- Turns a cast epoxy plug in and out, and serves as its voltage test point. A conductive rubber cap earths it in service.
- Datum: rear face of the plug, z = 0, z outward.
- The plug has a well Ø35 with its floor at z = -8. Everything below is resin, cast round this part.
- The live insert in the same resin ends at z = -32.2. Keep 12 mm of resin for a 125 kV impulse.
- Cap: socket Ø25 with its floor at z = 2, and a bead of Ø22 at z = -5.5 that must snap behind this part and touch it reliably.
- Tool: an ordinary 22 mm socket spanner, 30 Nm. Resin shear below 10 MPa.
- 30,000 are needed a year.

Sawn hexagon bar, 22 mm across flats, already has the spanner's shape, so turning leaves its flats alone and shapes the buried end, the neck and the head's chamfers. Aluminium is enough, as the part carries torque and a trace of current.

The head runs from z = -5.5 to 2. Its corners measure 25.4 mm, so they press into the cap's Ø25 socket and hold the Ø22 bead behind them. The neck is Ø18, with 2.5 mm free above the well's floor for the bead.

Below the floor is an anchor of Ø21, 10 mm long. It is wider than the neck, so the plug cannot lose it. It ends at z = -20, which leaves 12.2 mm to the live insert, and its edge is rounded at 4 mm to ease the field. The 6 mm of straight knurl takes the torque at 30,000 / (2π × 10.5² × 6) = 7 MPa.

CAD program (build123d, mm):

```python
"""Hex insert. Here z = 0 is the anchor's buried end, at z = -20 from the plug's rear face; z points outward."""

import math
from build123d import *

HEX_AF = 22
HEX_L = 22
HEX_HEAD = 7.5
HEX_NECK_D = 18
HEX_FACE_D = 24  # light chamfers leave 6.7 of straight flats for the socket
ANCHOR_D, ANCHOR_L, ANCHOR_R = 21, 10, 4


def outline(points, plane=Plane.XZ):
    """A face through (u, v) points; a third number rounds that corner."""
    with BuildSketch(plane) as sketch:
        with BuildLine():
            Polyline([p[:2] for p in points], close=True)
        make_face()
        for u, v, radius in (p for p in points if len(p) == 3):
            fillet(sketch.vertices().sort_by_distance((u, v, 0))[0], radius)
    return sketch.sketch.face()


def hexagon(across, height, face_d):
    """A hexagon on z = 0, its corners chamfered at 30 degrees outside face_d on both faces."""
    face, drop = face_d / 2, 2 * math.tan(math.radians(30))
    with BuildPart() as prism:
        with BuildSketch():
            RegularPolygon(across / 2, 6, major_radius=False)
        extrude(amount=height)
        revolve(outline([(0, 0), (face, 0), (face + 2, drop), (face + 2, height - drop),
                         (face, height), (0, height)]), Axis.Z, mode=Mode.INTERSECT)
    return prism.part


# The knurl on the domed anchor carries the torque; it is drawn smooth
with BuildPart() as insert:
    revolve(outline([(0, 0), (ANCHOR_D / 2, 0, ANCHOR_R), (ANCHOR_D / 2, ANCHOR_L), (HEX_NECK_D / 2, ANCHOR_L),
                     (HEX_NECK_D / 2, HEX_L), (0, HEX_L)]), Axis.Z)
    with Locations((0, 0, HEX_L - HEX_HEAD)):
        add(hexagon(HEX_AF, HEX_HEAD, HEX_FACE_D))

result = insert.part
```
